This is the outer half of a toy robot's left shoe, which houses a wheeled drive and hinges in the leg.

- Datum, mm: x toward the heel from the ankle, y above the floor, z outward from the seam.
- Leg: bore at y 26, 17.4 wide at z 20.5, where its inner face lies, and 17.2 at z 24.8, where it ends. The foot swings ±8°.
- Gear case: 3 mm pegs at x/y −19/5 and 31/19.8, on a flange reaching z 1.5; its underside lies below y 3 from x 4 to 27, out to z 7.3.
- Wheels: radius 10 at 22/10, out to z 13.2.
- Toe roller: radius 4, half length 5, at −27.5/4, on a 2 x 20 pin.
- From above enter a link, x 9.3, half thickness 1.8, and two leads near x −12.
- Inner half: seats for 2.3 x 8 screws at 36.5/8.5 and −34.7/8.5, sockets 4.65 wide with floors at z −1.
- Load: 55 N down through the ankle. Smooth floors.
- Length at most 95; half width 23 below y 16.
- 200,000 a year.

A 55 N load enters at the ankle and leaves through wheels and roller, so this shell is the drive's frame as well as its cover. It is injection moulded in ABS, 1.5 mm thick, and opens along z, the direction of every pin and pivot.

The ankle is a hollow trunnion of 17 mm moulded on the shell. Its shoulder at z 20.3 leaves 0.2 mm of end play against the leg. Half the load, 27.5 N, on 17 x 4.3 mm is only 0.4 MPa.

Two sockets of 3.15 mm take the gear case's pegs, and their rims stop 0.05 mm short of its flange. A blind hole holds the roller's pin, with its boss 0.4 mm from the roller. These holes and those of the screws run on to the inside of the wall, and their ends follow its slope. Ended at z 9 to 11, they would stop 3 to 8 mm short of the outer face and leave the bosses solid from there on, 4.5 to 5.5 mm thick on a wall of 1.5 mm, which would leave sink marks in the face. The rings that remain are 1.3 to 1.9 mm thick at the root, and may still show faintly. The roller pin's hole runs on at 1.5 mm diameter beyond z 10.2, so that the pin keeps its stop, and the screws' holes do so beyond z 9.

The sole is 1.3 mm off the floor and has one stepped opening for wheels and case, and another for the roller. Two more openings on top pass link and leads. The screw bosses end in spigots that align the halves. A bordered toe cap and a stepped welt give it the look of a shoe.

The part in FreeCAD (millimetres):

```python
"""Left shoe outer."""

import math
import FreeCAD as App
import Part
from FreeCAD import Vector

WALL = 1.5
DRAFT = 1.0
POST_DRAFT = 0.9
FAR = 50  # beyond every shell
PILOT_D, BOSS_D = 1.8, 4.8
SPIGOT, STUB_D = 1.0, 4.4  # the end of a boss, which enters the opposite well
WHEEL_R = 10
ANKLE_Y, ANKLE_R, ANKLE_Z = 26, 8.5, 25.6
SHOE = [(1.3, -40, 40.5, 19.4, 3), (7, -41, 41.5, 19.8, 3), (13, -40.6, 41, 19.8, 3), (19, -38.5, 39, 19.2, 2.8),
        (25, -33.3, 33.6, 16.9, 2.5), (29.5, -26.3, 26.6, 14.4, 2.3), (33.4, -21, 21.3, 13, 2.3)]
SHOE_ENDS = (2.6, 2.6)
TOE_CAP = [(-48, 12, 0), (-32, 13.8), (-18.5, 18.3, 0), (-23.3, 24.5), (-31, 33, 0), (-48, 33, 0)]
TOE_BORDER = 1.6
WELT = [(-FAR, 3.6, 0), (-24, 3.6, 0), (-22.5, 5.2, 0), (22.5, 5.2, 0), (24, 3.6, 0), (FAR, 3.6, 0), (FAR, 7, 0), (-FAR, 7, 0)]
PIN_D = 2
ROLLER_PIN_L = 20
CORE_D = 1.5  # the holes of roller pin and screws run on at this diameter
SHOE_SCREWS = [(x, 8.5, -SPIGOT) for x in (36.5, -34.7)]
ANKLE_STEP = 20.3  # the shoulder of the shoe's trunnion
ROLLER_R, ROLLER_L = 4, 10
ROLLER = (-27.5, ROLLER_R)  # each foot stands on this roller and on two tyres under its heel, so the tyres always bear
ROD_X = 9.3
ROD_T = 3.6
MODULE = 0.5
WORM_WHEEL = 20
WORM_PITCH_D = 5
MOTOR_Y = 17.2
AXLE = (22, WHEEL_R)
FIRST = (7, MOTOR_Y - (WORM_PITCH_D + MODULE * WORM_WHEEL) / 2 - 0.05)
CASE_WALL, CASE_DEEP, CASE_FLANGE = 1.2, 6.1, 1.5
CASE_MOUNTS = [(-19, 5), (31, 19.8)]
MOUNT_D = 3
WHEEL_Z = 13.2


def tan(degrees):
    return math.tan(math.radians(degrees))


def oblong(x0, x1, y0, y1):
    return [(x0, y0, 0), (x1, y0, 0), (x1, y1, 0), (x0, y1, 0)]


def outline(points, grow=0.0, z=0.0):
    """A closed wire, grown outward. It runs smoothly through (x, y); (x, y, r) is a corner of that radius."""
    at = [Vector(p[0], p[1], z) for p in points]
    turn = math.copysign(1, sum(a.x * b.y - a.y * b.x for a, b in zip(at, at[1:] + at[:1])))
    ways = [(b - a).normalize() for a, b in zip(at, at[1:] + at[:1])]
    stops = []
    for k, p in enumerate(points):
        come, go = ways[k - 1], ways[k]
        mitre = (come + go).cross(Vector(0, 0, turn)) * (1 / (1 + come.dot(go)))
        spot = at[k] + mitre * grow
        if len(p) > 2 and p[2]:
            radius, half = p[2], math.acos(come.dot(go)) / 2
            crest = spot + (go - come).normalize() * (radius * (1 / math.cos(half) - 1))
            reach = radius * math.tan(half)
            stops.append((spot - come * reach, crest, spot + go * reach))
        else:
            stops.append((spot,) * (len(p) - 1))
    corners = [k for k, stop in enumerate(stops) if len(stop) > 1]
    edges = []
    for a, b in zip(corners, corners[1:] + [corners[0] + len(stops)]):
        if len(stops[a]) == 3:
            edges.append(Part.Arc(*stops[a]).toShape())
        run = [stops[a][-1], *(stops[k % len(stops)][0] for k in range(a + 1, b + 1))]
        if len(run) == 2:
            edges.append(Part.LineSegment(*run).toShape())
        else:
            curve = Part.BSplineCurve()
            curve.interpolate(run)
            edges.append(curve.toShape())
    return Part.Wire(edges)


def prism(points, z0, z1, grow=0.0, draft=DRAFT, true_at=None):
    """An outline drawn from z0 to z1; it narrows that way by the draft, and has its size at true_at."""
    first = grow + (abs(true_at - z0) * tan(draft) if true_at is not None else 0)
    return Part.makeLoft([outline(points, first, z0), outline(points, first - abs(z1 - z0) * tan(draft), z1)], True, True)


def post(x, y, d, z0, z1, draft):
    """A round post of diameter d at z0, which narrows toward z1 by the draft."""
    return Part.makeCone(d / 2, d / 2 - (z1 - z0) * tan(draft), z1 - z0, Vector(x, y, z0))


def turned(points):
    """A profile of (radius, z), turned about z."""
    face = Part.Face(outline(points))
    face.rotate(Vector(0, 0, 0), Vector(1, 0, 0), 90)
    return face.revolve(Vector(0, 0, 0), Vector(0, 0, 1), 360)


def clamped_spline(points, start, end):
    """A cubic spline through points at the parameters 0, 1, 2 and so on, with these derivatives at its ends."""
    last = len(points) - 1
    slopes, shares = [start], [0.0]
    for k in range(1, last):
        share = 1 / (4 - shares[-1])
        slopes.append(((points[k + 1] - points[k - 1]) * 3 - slopes[-1]) * share)
        shares.append(share)
    slopes.append(end)
    for k in range(last - 1, 0, -1):
        slopes[k] = slopes[k] - slopes[k + 1] * shares[k]
    poles = [points[0], points[0] + start * (1 / 3)]
    for k in range(1, last):
        poles.append(points[k] * 2 - points[k + 1] + (slopes[k] * 2 + slopes[k + 1]) * (1 / 3))
    poles += [points[-1] - end * (1 / 3), points[-1]]
    curve = Part.BSplineCurve()
    curve.buildFromPolesMultsKnots(poles, [4] + [1] * (last - 1) + [4], [float(k) for k in range(last + 1)], False, 3)
    return curve.toShape()


def section(y, x0, x1, depth, n, lean, tilt, past):
    """Half a superellipse of fullness n at height y. Its flanks lean in by the draft, and its plane is tilted likewise."""
    x, half, lean = (x0 + x1) / 2, (x1 - x0) / 2, min(lean * depth, 0.3 * (x1 - x0))
    fine = []
    for k in range(201):
        t = k * math.pi / 200
        r = math.sin(t) ** (2 / n) if 0 < k < 200 else 0
        h = (depth + past) * r - past
        fine.append(Vector(x + (half - lean * r) * math.copysign(abs(math.cos(t)) ** (2 / n), math.cos(t)), y + tilt * h, h))
    run = [0.0]
    for a, b in zip(fine, fine[1:]):
        run.append(run[-1] + (b - a).Length)
    points = [fine[0]]
    for k in range(1, 12):
        s = run[-1] * k / 12
        i = max(j for j, length in enumerate(run) if length <= s)
        points.append(fine[i] + (fine[i + 1] - fine[i]) * ((s - run[i]) / (run[i + 1] - run[i])))
    points.append(fine[-1])
    start, end = [Vector(-lean, way * tilt * depth, way * depth).normalize() * (run[-1] / 12) for way in (1, -1)]
    return Part.Wire([clamped_spline(points, start, end), Part.LineSegment(fine[-1], fine[0]).toShape()])


def closed_end(row, depth):
    """Rows that close an end over that depth, as a flat with an edge of that radius."""
    y, x0, x1, deep, n = row
    rows = []
    for f in (0.15, 0.3, 0.45, 0.6, 0.7, 0.8, 0.87, 0.93, 0.97):
        edge = abs(depth) * (1 - f)
        rows.append((y + depth * (1 - math.sqrt(1 - f * f)), x0 + edge, x1 - edge, deep - edge, n))
    return rows


def even(rows, count):
    """Rows at even steps, on curves that pass through the given ones and never overshoot them."""
    steps = [math.hypot(b[0] - a[0], max(abs(v - u) for u, v in zip(a[1:4], b[1:4]))) for a, b in zip(rows, rows[1:])]
    rates = [[(v - u) / h for u, v in zip(a, b)] for a, b, h in zip(rows, rows[1:], steps)]
    slopes = [rates[0], *([2 * p * q / (p + q) if p * q > 0 else 0 for p, q in zip(a, b)] for a, b in zip(rates, rates[1:])), rates[-1]]
    out = []
    for i in range(count):
        s, k = i * sum(steps) / (count - 1), 0
        while k < len(steps) - 1 and s > steps[k]:
            s, k = s - steps[k], k + 1
        t, h = s / steps[k], steps[k]
        out.append([(1 + 2 * t) * (1 - t) ** 2 * a + t * (1 - t) ** 2 * h * p + t * t * (3 - 2 * t) * b + t * t * (t - 1) * h * q
                    for a, b, p, q in zip(rows[k], rows[k + 1], slopes[k], slopes[k + 1])])
    return out


def neighbours(rows):
    return [(rows[max(k - 1, 0)], rows[min(k + 1, len(rows) - 1)]) for k in range(len(rows))]


def shoe_body(inset=0.0, past=0.0):
    """The half of a smooth body, lofted upward through its rows. With inset it lies so far under the skin; it reaches past the parting plane by past."""
    rows = [(r[0], *(r[i] + way * inset * math.hypot(1, (b[i] - a[i]) / (b[0] - a[0])) for i, way in ((1, 1), (2, -1), (3, -1))), r[4])
            for r, (a, b) in zip(SHOE, neighbours(SHOE))]
    for way, depth in zip((1, -1), SHOE_ENDS):
        first, *rest = rows[::way]
        first = (first[0] + way * inset, *first[1:])
        rows = (closed_end(first, way * max(depth - inset, 1)) + rest)[::way]
    rows = even(rows, 12)
    steep = [min(math.hypot(1, max(abs(b[1] - a[1]), abs(b[2] - a[2])) / (b[0] - a[0])), 4) for a, b in neighbours(rows)]
    tilts = [tan(1.2) * (1 - 2 * k / (len(rows) - 1)) for k in range(len(rows))]
    return Part.makeLoft([section(*r, tan(1.5) * s, t, past) for r, s, t in zip(rows, steep, tilts)], True, False, False, 8)


def pad(skin, points, level, grow=0.0, draft=2.0):
    """A raised panel: what an outline cuts from a skin that stands proud. The outline has its size at the level of the skin."""
    return skin.common(prism(points, -3, FAR, grow, draft, level))


def ankle(inset=0.0):
    """The shoe's trunnion, which turns in the leg and shows there as the ankle disc."""
    foot, step, top, r = -1 if inset > 0 else 0, ANKLE_STEP - inset, ANKLE_Z - inset, ANKLE_R - inset
    profile = [(0, foot, 0), (r + 1.6, foot, 0), (r + 1.3, step, 0), (r + 0.1, step, 0), (r, top, 0.6), (0, top, 0)]
    return turned(profile).translated(Vector(0, ANKLE_Y, 0))


def shoe_trim():
    """The toe cap with its border, and the stepped welt."""
    return [pad(shoe_body(-0.4), TOE_CAP, 14), pad(shoe_body(-0.8), TOE_CAP, 14, -TOE_BORDER), pad(shoe_body(-0.45), WELT, 18, draft=DRAFT)]


def bosses(screws):
    """Screw bosses, to be left standing in a room."""
    return [post(x, y, BOSS_D, max(meet, 0), FAR, -POST_DRAFT) for x, y, meet in screws]


def stubs(screws):
    """The ends of bosses that reach into the other shell."""
    return [post(x, y, STUB_D - 0.1, meet, 0.5, -POST_DRAFT) for x, y, meet in screws]


def pilots(screws, deep):
    return [post(x, y, PILOT_D + 0.15, meet - 1, meet + deep, POST_DRAFT) for x, y, meet in screws]


def shoe_openings():
    """For the parallel link and the leads above, and for the gear case, the wheels and the roller below."""
    (x, y), case = ROLLER, CASE_DEEP + CASE_WALL
    windows = [(oblong(ROD_X - 3.4, ROD_X + 3.4, 29, 40), ROD_T / 2 + 0.5), (oblong(-14, -10.5, 29, 40), 1.8), (oblong(AXLE[0] - 8.3, AXLE[0] + 8.3, -1, 6), WHEEL_Z + 0.4),
               (oblong(FIRST[0] - 4.5, AXLE[0], -1, 5), case + 0.3), (oblong(x - ROLLER_R - 0.7, x + ROLLER_R + 0.7, -1, y + 0.2), ROLLER_L / 2 + 0.3)]
    return [prism(points, -1, deep) for points, deep in windows]


def make_left_shoe_outer():
    seats = [*((x, y, MOUNT_D + 0.15, CASE_FLANGE + 0.05) for x, y in CASE_MOUNTS), (*ROLLER, PIN_D + 0.35, ROLLER_L / 2 + 0.4)]
    # These holes end at the wall, so that no boss is solid at its root
    cores = [*((x, y, MOUNT_D + 0.15, 0.5) for x, y in CASE_MOUNTS), (*ROLLER, CORE_D, ROLLER_PIN_L / 2), *((x, y, CORE_D, 8) for x, y, _ in SHOE_SCREWS)]

    # A slab under the parting plane, taken off again, leaves one flat rim
    slab = Part.makeBox(2 * FAR, 2 * FAR, 1, Vector(-FAR, -FAR, -1))
    shell = slab.fuse([shoe_body(), ankle(), *shoe_trim()]).cut(slab)

    inside = shoe_body(WALL, 1)
    room = inside.fuse(ankle(WALL)).cut([*bosses(SHOE_SCREWS), *(post(x, y, d + 1.9, z, 25, -POST_DRAFT) for x, y, d, z in seats)])
    shell = shell.cut(room).fuse(stubs(SHOE_SCREWS))
    shell = shell.cut([*shoe_openings(), post(*ROLLER, PIN_D + 0.35, 0.5, ROLLER_PIN_L / 2 + 0.2, POST_DRAFT),
                       *(inside.common(post(x, y, d, z, 25, POST_DRAFT)) for x, y, d, z in cores),
                       *pilots(SHOE_SCREWS, 10)])
    return shell.removeSplitter()


result = make_left_shoe_outer()
Part.show(result)
```
